This is the base of an upright robot joint, 400 a year, bolted to a link by four M6 screws on a 132 mm square and clocked by a 4 mm pin at y = 77.5, with 157 N m of tilt there. From the axis and the underside, it centres a hub spigot of 61 held by four M3 screws on a 68 circle, and carries a wall of 162.9 diameter at 16.5, held from below by six M4 screws on 155 and a 3 mm dowel at 30 degrees. A 146 stator hangs inside with its windings down to 7; a sensor, a circuit board and an earth terminal need M2.5 threads 7.5 up at (±16, -42), (42, ±16) and (-49, 0), and seven leads up to 2.4 thick must run under the windings to a connector block at y = -83, held by M3 screws at x = ±7, 12.6 up.

Lugs, floor and band in one piece suit a casting, and 400 a year suits sand and A356. I part the mould at the top of the floor, so both halves draw without a core, with 1.2 degrees of draft outside and 2.4 inside. Faces that locate something get 1.5 of stock and are machined.

The worst lug screw pulls 157 / 0.187 = 840 N. A lug 16 wide and 18.5 high, loaded 8.3 beyond the band, sees about 8 MPa, so the lugs are sized by room for the screw, not by strength.

The floor is 4 thick. A gutter 16 wide is milled 1 into it, which gives the leads 4 under the windings however rough the cast floor comes out. Two milled bays lead inward from it to the electronics. The bosses are faced together at 7.5. A 16 wide window takes the leads out through the front pad.

The part in CadQuery (millimetres):

```python
"""Large rear housing. The lugged band with its floor. Origin: the middle of its underside."""

import cadquery as cq
from math import asin, cos, degrees, hypot, radians, sin, sqrt, tan

# screws and threads
M25_PITCH = 0.45
M3_CLEARANCE = 3.4
M4_CLEARANCE, M4_COUNTERBORE, M4_HEAD_H = 4.5, 8, 4
# rear hub
hub_spigot_d = 61
hub_bolts = (68, 4, 45)  # a bolt circle: diameter, screws, first angle
# rear housing
band_d = 170
band_h = 18.5
lug_pitch = 132  # a square
lug_r = 8
lug_hole = 6.6
earth_x = -49
gutter_d = 128  # the leads' way under the end windings
gutter_w = 16
block_lift = 1.5
# wall
wall_d = 163
rear_bolts = (155, 6, 0)
pin_d = 4  # H7 holes that clock the links on both sides
track_d = 82
stator_d = 146

EDGE = 0.3
LEAD = 0.5
LUG_BLEND = 8
LUG_CHAMFER = 0.75
STOCK, DRAFT, CAST_R = 1.5, 1.2, 3  # sand casting: machining stock, draft, radius
FLOOR_T, HUB_PAD_H, BOSS_D, BOSS_H, GUTTER_H = 4, 0.5, 7, 3.5, 1
BAY_W, BAY_R = 26, 6  # two bays, from the gutter in to the code track
WALL_SINK = 2  # the wall's foot in the rear housing
PAD_PROUD = 1.5  # the connector pad, off the wall
DOWEL_IN = 5
DOWEL_HOLE = 3.1
SHORT_DOWEL = 8
REAR_DOWEL_ANGLE, BASE_PIN_ANGLE = 30, 90
HEAD_ANGLE = 0
BOARD_ANGLE = 270
BOARD_HOLES = [(-16, -1), (16, -1)]  # the read head has the same
BOSS_M, BOSS_SCREW = 2.5, 5
LUG_T = 0.6
BLOCK_W = 36
WINDOW_W, WINDOW_Z, WINDOW_H, WINDOW_R = 16, 6.3, 4.4, 2.1  # cable way
BLOCK_SCREWS = [(-7, 11.1), (7, 11.1)]
BLOCK_M = 3


def polar(diameter, angle):
    return diameter / 2 * cos(radians(angle)), diameter / 2 * sin(radians(angle))


def turned(at, angle):
    (x, y), a = at, radians(angle)
    return x * cos(a) - y * sin(a), x * sin(a) + y * cos(a)


def spots(circle, count, start):
    return [polar(circle, start + k * 360 / count) for k in range(count)]


room_d = stator_d + 1
hub_pad_d = hub_bolts[0] + 8
pad_y = wall_d / 2 + PAD_PROUD
band_reach = pad_y - room_d / 2 + STOCK + CAST_R + 1  # from the connector pad to the open floor
board_bosses = [(x, y - track_d / 2) for x, y in BOARD_HOLES]
head_bosses = [turned(boss, HEAD_ANGLE + 90) for boss in board_bosses]
bosses = [(earth_x, 0), *board_bosses, *head_bosses]
lugs = [(x * lug_pitch / 2, y * lug_pitch / 2) for x, y in ((1, 1), (-1, 1), (-1, -1), (1, -1))]
rear_dowel = polar(rear_bolts[0], REAR_DOWEL_ANGLE)
base_pin = polar(rear_bolts[0], BASE_PIN_ANGLE)
# A blind thread runs on past the screw's tip, and its core hole runs on past the tap.
BOSS_THREAD = round(BOSS_SCREW - LUG_T + 1.7 * M25_PITCH, 1)
BOSS_DRILL = round(BOSS_THREAD + 1.7 * M25_PITCH, 1)
DOWEL_DEPTH = DOWEL_IN + 0.5
DOWEL_ROOM = SHORT_DOWEL - DOWEL_IN + 0.5


def band_outline(z, inset):
    """The band with its four lugs, blended in."""
    r, w, blend_r = band_d / 2 - inset, lug_r - inset, LUG_BLEND + inset
    reach = hypot(*lugs[0])
    # the middle of a blend, along and across its lug
    v = lug_r + LUG_BLEND
    u = sqrt((band_d / 2 + LUG_BLEND) ** 2 - v**2)
    blend = degrees(asin(v / (band_d / 2 + LUG_BLEND)))
    middle = radians(225 + blend / 2)
    mu, mv = u + blend_r * cos(middle), v + blend_r * sin(middle)
    outline = cq.Workplane("XY", origin=(0, 0, z)).moveTo(*polar(2 * r, blend - 45))
    for angle in (45, 135, 225, 315):
        outline = (
            outline.threePointArc(polar(2 * r, angle - 45), polar(2 * r, angle - blend))
            .threePointArc(turned((mu, -mv), angle), turned((u, -w), angle))
            .lineTo(*turned((reach, -w), angle))
            .threePointArc(turned((reach + w, 0), angle), turned((reach, w), angle))
            .lineTo(*turned((u, w), angle))
            .threePointArc(turned((mu, mv), angle), polar(2 * r, angle + blend))
        )
    return outline.close().val()


def pad_outline(z, inset):
    """The connector pad, from the middle out to the front."""
    depth = pad_y + STOCK + 1
    return (
        cq.Workplane("XY", origin=(0, -depth / 2, z))
        .rect(BLOCK_W - 2 - 2 * inset, depth - 2 * inset)
        .val()
    )


def drafted(outline, height):
    """An outline that lies in the parting, drawn up or down with draft."""
    inset = abs(height) * tan(radians(DRAFT))
    wires = [outline(FLOOR_T, 0), outline(FLOOR_T + height, inset)]
    return cq.Workplane(obj=cq.Solid.makeLoft(wires, True))


def cast_boss():
    foot, height = BOSS_D / 2 + 0.4, BOSS_H + STOCK
    return (
        cq.Workplane("XZ")
        .polyline([(0, -1), (foot + CAST_R, -1), (foot + CAST_R, 0), (foot, 0), (BOSS_D / 2, height), (0, height)])
        .close()
        .revolve(360, (0, 0, 0), (0, 1, 0))
        .edges("%CIRCLE")
        .edges(cq.selectors.RadiusNthSelector(1))
        .fillet(2)
    )


def rear_casting():
    """The rear housing as it leaves the sand, parted at the top of its floor, with stock on both faces, the pad and the bosses."""
    top = band_h + STOCK
    pad_r, pad_top = hub_pad_d / 2, FLOOR_T + HUB_PAD_H + STOCK
    above, below = top - FLOOR_T, -(FLOOR_T + STOCK)
    room = (
        cq.Workplane("XZ")
        .polyline([
            (0, pad_top), (pad_r, pad_top), (pad_r + 2, FLOOR_T),
            (gutter_d / 2, FLOOR_T), (gutter_d / 2, top), (0, top),
        ])
        .close()
        .revolve(360, (0, 0, 0), (0, 1, 0))
    )
    casting = (
        drafted(band_outline, above).faces(">Z").edges().fillet(CAST_R)
        .union(drafted(band_outline, below).faces("<Z").edges().fillet(CAST_R + 1))
        .union(drafted(pad_outline, above))
        .union(drafted(pad_outline, below))
        .cut(room)
    )
    for x, y in bosses:
        casting = casting.union(cast_boss().translate((x, y, FLOOR_T)))
    return casting


seat_z, boss_z, pad_z = band_h - WALL_SINK, FLOOR_T + BOSS_H, FLOOR_T + HUB_PAD_H
gutter_z = FLOOR_T - GUTTER_H

# the cable window, from just over the gutter's floor to the top of the block's
window_low, window_high = gutter_z + 0.1, block_lift + WINDOW_Z + WINDOW_H / 2
window_z, window_h = (window_low + window_high) / 2, window_high - window_low

# both faces and the connector pad, milled
milled = cq.Workplane("XY").box(2 * band_d, 2 * band_d, band_h, centered=(True, False, False)).translate((0, -pad_y, 0))

# spigot bore, hub pad, the bosses' tops, gutter, the stator's room and the wall's seat
turning = (
    cq.Workplane("XZ")
    .polyline([
        (0, 0),
        (hub_spigot_d / 2 + LEAD, 0),
        (hub_spigot_d / 2, LEAD),
        (hub_spigot_d / 2, pad_z),
        (hub_pad_d / 2 + 2, pad_z),
        (hub_pad_d / 2 + 2, boss_z),
        ((gutter_d - gutter_w) / 2, boss_z),
        ((gutter_d - gutter_w) / 2, gutter_z),
        ((gutter_d + gutter_w) / 2, gutter_z),
        ((gutter_d + gutter_w) / 2, boss_z),
        (room_d / 2, boss_z),
        (room_d / 2, seat_z),
        (wall_d / 2, seat_z),
        (wall_d / 2, band_h - EDGE),
        (wall_d / 2 + EDGE, band_h),
        (0, band_h),
    ])
    .close()
    .revolve(360, (0, 0, 0), (0, 1, 0))
)

housing = rear_casting().intersect(milled).cut(turning)

# milled floor under the board's sockets and the read head's outlet
bay = (
    cq.Workplane("XY")
    .box((gutter_d - track_d) / 2, BAY_W, band_h, centered=(False, True, False))
    .edges("|Z")
    .fillet(BAY_R)
    .translate((track_d / 2, 0, gutter_z))
)
for angle in (BOARD_ANGLE, HEAD_ANGLE):
    housing = housing.cut(bay.rotate((0, 0, 0), (0, 0, 1), angle))

# lug holes and the hub's screws
housing = (
    housing.copyWorkplane(cq.Workplane("XY", origin=(0, 0, band_h)))
    .pushPoints(lugs)
    .cskHole(lug_hole, lug_hole + 2 * LUG_CHAMFER, 90)
    .pushPoints(spots(*hub_bolts))
    .hole(M3_CLEARANCE)
)

# from below: the base pin and the rear screws
housing = (
    housing.copyWorkplane(cq.Workplane("XY"))
    .pushPoints([base_pin])
    .circle(pin_d / 2)
    .cutBlind(DOWEL_DEPTH)
    .pushPoints(spots(*rear_bolts))
    .circle(M4_COUNTERBORE / 2)
    .cutBlind(M4_HEAD_H + 0.2)
    .pushPoints(spots(*rear_bolts))
    .circle(M4_CLEARANCE / 2)
    .cutBlind(seat_z)
)

# tapped bosses
housing = (
    housing.copyWorkplane(cq.Workplane("XY", origin=(0, 0, boss_z)))
    .pushPoints(bosses)
    .hole(BOSS_M, BOSS_THREAD)
    .pushPoints(bosses)
    .hole(BOSS_M - M25_PITCH, BOSS_DRILL)
)

# rear dowel
housing = (
    housing.copyWorkplane(cq.Workplane("XY", origin=(0, 0, seat_z)))
    .pushPoints([rear_dowel])
    .hole(DOWEL_HOLE, DOWEL_ROOM)
)

# connector pad: the block's screws and the cable window
window = (
    cq.Workplane("XY")
    .box(WINDOW_W, band_reach, window_h, centered=(True, False, True))
    .edges("|Y")
    .fillet(WINDOW_R)
    .translate((0, -pad_y, window_z))
)
housing = (
    housing.copyWorkplane(cq.Workplane("XZ", origin=(0, -pad_y, 0)))
    .pushPoints([(x, block_lift + z) for x, z in BLOCK_SCREWS])
    .hole(BLOCK_M, band_reach)
    .cut(window)
)

result = housing
```
